Inside each of the two metal covers of a flat 24 V stepper motor, something must keep the windings from ever touching the floor, should a wire stand up or a solder joint be high. The floor is a flat ring about the shaft axis, from radius 15.8 at the foot of a raised centre to radius 24.0, where a fillet begins; facing it are coils and their flanges between radii 16.4 and 23.7, posts that come within 0.25 mm of the floor, and linking wires out to radius 24.3 that stay 0.6 mm from it. The windings reach 115 °C, and 20,000 pieces are needed a year.

Only 0.25 mm is free at the tightest place, so the insulation has to be a film. PET of 0.1 mm leaves 0.15 mm under the posts and is ample for 24 V. It is self-adhesive, since nothing else would hold it on the floor, and is cut on a steel-rule die, a cheap tool for a plain ring.

The ring must cover the coils and still lie flat. Its bore is Ø32.4, which clears the foot of the raised centre by 0.4 mm and starts inside the flanges. Its outside is Ø47.5, or radius 23.75: past the flanges at 23.7 and short of the fillet at 24.0. The linking wires reach a little beyond it and rely on their 0.6 mm of air. Being round, it can be stuck in at any angle, and the same piece fits both covers.

CAD program (build123d, mm):

```python
"""Large film."""

from math import cos, radians, sin
from types import SimpleNamespace
from build123d import *

FILM_T = 0.1
SCREWS = 4


def polar(r, angle):
    return r * cos(radians(angle)), r * sin(radians(angle))


LUG_CIRCLE = 58
LUG_FIRST = 60
FLANGE_D = 63
LARGE = SimpleNamespace(
    name="Large", thickness=9.6, front_h=5.2, rear_h=4.1, edge=0.2,  # the covers close on the stack, 0.3 short of each other
    shaft_d=4, shaft_out=13.4, centre_d=1.6, centre_mouth=2.1, centre_depth=3, opening=6.2,
    screws=[polar(LUG_CIRCLE / 2, LUG_FIRST + 90 * k) for k in range(SCREWS)], screw_hole=2.4,
    guide_w=6.6, guide_top=32.8, lead_pitch=1.1, colours=("#e2c04a", "#27428f", "#e0622a", "#b3161c"),
    # stator
    iron="electrical steel M400-50A", stack_at=3.2, sheet=0.5, stator_d=53.5, first_pole=157.5, pole_teeth=5, pole_w=4.5, shoe_back=16.3, yoke=23.4, slot_corner=12, tooth_depth=0.75,
    # three layers, 24 mm a turn: 3.8 ohm and 2 mH a phase
    wire=0.2, wire_d=0.22, turns=70, amps=1.0, ohms=3.8, notch_w=3, coil_grams=0.47,
    # rotor
    rotor_d=29, core_sheets=3, magnet_d=25, magnet_t=0.5, magnet_grams=1.34, hub_d=13, hub_flat=6.1, hub_recess=11,
    # bearings, C 395 N: the side load puts 40 N on the front one, which lasts 10,500 h at 1,500 rpm
    bearing="MR84ZZ", bearing_d=8, bearing_w=3, inner_ring=5, outer_ring=7.3, ring_grams=(0.16, 0.4), rear_opening=5.5,
    rear_lip=0.6, front_lip=0.5, boss_d=10, pad_d=30, pad_t=2.3,  # the pockets' floors, the bosses, and the wall behind the rotor
    # wave washer: 5 N as fitted; 0.08 further it lies flat, at 8.3 N and 1,160 MPa, and takes no set
    washer_bore=6, washer_strip=0.12, washer_free=0.32, washer_room=0.2,
    # limits of seat (N7) and pocket (H7); the stack's bore is ground over size, because the covers and their screws close it
    seat_band=(-0.019, 0.011), pocket_band=(-0.01, 0.005), bore_over=0.02,
    # films, board and the foot of the lead guide
    film_d=47.5, film_bore=32.4, board_from=18.35, board_to=24.1, lead_row=22.1, pad_l=1.8, lands=[(2.85, 21.55), (1.2, 19.85)], lead_z=2.4,
    guide_back=1.0, guide_foot=26.85, sleeve_from=26.85, hook_top=28, hook_w=8.4,
    holding=0.06, grams=95, load_kg=0.1, side_load=10,
)
LARGE.frame = Pos(0, 0, FLANGE_D / 2) * Rot(90, 0, 0) * Pos(0, 0, -LARGE.thickness)
LARGE.droop, LARGE.plug_at = 131, 42
LARGE.lead_way = [(0.4, 40, 0), (1, 50, 0), (1.5, 59, 10), (1, 48, 21), (0.3, 20, 23), (0, -15, 24), (0, -26, 28)]
outside = LARGE.film_d
bore = LARGE.film_bore
thickness = FILM_T

with BuildPart() as ring:
    with BuildSketch():
        Circle(outside / 2)
        Circle(bore / 2, mode=Mode.SUBTRACT)
    extrude(amount=thickness)

result = ring.part
```
